- Joins a boom strut to its mast swivel and is the hinge on which the strut tilts. A rigger takes it out by hand to remove the strut.
- It passes through a fork 25 mm wide: two cheeks of 7.25 mm, with a 10 mm fin between them and 0.25 mm of play on each side. All bores are 8.2 mm.
- One end must not pass through the fork. The other is secured by a bought split ring of 1.5 mm wire, 22 mm across.
- The fin presses on the pin's middle with 3 kN; no yielding.
- Open to spray. 1,500 a year.

Bending settles the size. The moment is 3,000 N × (10 + 2 × 7.25 + 4 × 0.25) / 8 = 9.6 Nm. In an 8 mm pin that gives 190 MPa, just under the 205 MPa at which stainless 316 yields; a 6 mm pin would see about 450 MPa. The 8 mm shank turns freely in the 8.2 mm bores.

The head is 14 mm across and 3 mm thick, too big for the bore. The shank is 40 mm long under it, with a 2.5 mm cross hole at 36.5 mm, wide enough to wind the 1.5 mm wire through. The hole stands well clear of the fork's 25 mm, so the pin can float about 10 mm endways.

The pin is turned from bar of the head's size, cross drilled, tumbled and passivated. Both ends have 0.5 mm chamfers, which start the shank in the bores and take the sharp edge off the head.

The model, in CadQuery:

```python
"""Clevis pin."""

import cadquery as cq

CLEVIS_D, CLEVIS_L, CLEVIS_HOLE_AT, PIN_CHAMFER = 8, 40, 36.5, 0.5
CLEVIS_HEAD_D = 14
CLEVIS_HEAD_H = 3
CLEVIS_HOLE_D = 2.5

head = cq.Workplane("XY").circle(CLEVIS_HEAD_D / 2).extrude(-CLEVIS_HEAD_H)
cross_hole = (
    cq.Workplane("XZ", origin=(0, 0, CLEVIS_HOLE_AT))
    .circle(CLEVIS_HOLE_D / 2)
    .extrude(CLEVIS_D, both=True)
)

pin = (
    cq.Workplane("XY")
    .circle(CLEVIS_D / 2)
    .extrude(CLEVIS_L)
    .union(head)
    .edges("<Z or >Z")
    .chamfer(PIN_CHAMFER)
    .cut(cross_hole)
)

result = pin
```
